Oversize stone leaves each deck of a vibrating screen over a lip that projects past the side walls. This plate joins the near end of the lip to the wall and keeps the 75 mm bed from spilling sideways.

Deck datum: x downhill from the feed edge, z up from the tension bolts, in mm. The lip's top is at z -52, from x 4810 to 5040. A box beam under it, x 4781 to 4841 and z -180 to -60, ends on the plate. The wall stops at x 4900 at deck height. It has M16 holes at (4750,-110), (4870,-110), (4750,-200) and (4870,-170). On it, a ledge with its underside at z -58 runs to x 4807, and a tension rail above that ends at x 4832.

The walls are 1500 apart, and panels 1456 wide must slide out past the plate and its opposite number. It carries 4.4 kN at 16 Hz. 120 a year.

One plate does two jobs here: bolted end for the beam, and side wall for the lip. I laser-cut it from S235 and face it to 17 mm with the welded frame. A pair then leaves 1500 - 34 = 1466 mm, so a panel slides out with 5 mm free on each side.

Over the lip it rises to z 95, which is 147 mm above the lip and about twice the depth of the bed. It runs to the lip's end at x 5040, with a 25 mm radius on the exposed top corner.

The upper part begins at x 4850.5, 18 mm past the tension rail. Uphill of that the plate stays below z -59 and passes 1 mm under the ledge.

Two bolts stand on each side of the beam, so the 4.4 kN reaches the wall close to where it arrives. Their centres are at least 25 mm from the plate's edges. The lower front corner is cut away, since neither bolts nor lip need it.

The part in build123d (millimetres):

```python
"""Near cheek."""

from build123d import *

END_T = 17  # end plates of all cross members, faced and drilled once their frame is welded
LEDGE_Z = -52
LEDGE_T = 6
MESH_TO = 4850
MESH_PLAY = 0.5
LIP_STOP = MESH_TO + MESH_PLAY
LIP_TO = 5040
UNDER_LEDGE = LEDGE_Z - LEDGE_T - 1  # where the end plates pass
CHEEK = ((LIP_STOP, 95), (LIP_TO, 95), (LIP_TO, -85), (4945, -140), (4875, -228), (4725, -228), (4725, UNDER_LEDGE), (LIP_STOP, UNDER_LEDGE))
CHEEK_R = 25
CHEEK_BOLTS = ((4750, -110), (4870, -110), (4750, -200), (4870, -170))
CLEAR = {6: 6.6, 8: 9, 10: 11, 12: 13.5, 16: 17.5, 20: 22}
outline = CHEEK
bolts = CHEEK_BOLTS
rounded = CHEEK[1]

with BuildPart() as part:
    with BuildSketch(Plane.XZ) as plate:
        Polygon(*outline[::-1], align=None)
        if rounded:
            fillet(plate.vertices().sort_by_distance(Vector(rounded))[0], CHEEK_R)
        with Locations(*bolts):
            Circle(CLEAR[16] / 2, mode=Mode.SUBTRACT)
    extrude(amount=END_T / 2, both=True)

result = part.part
```
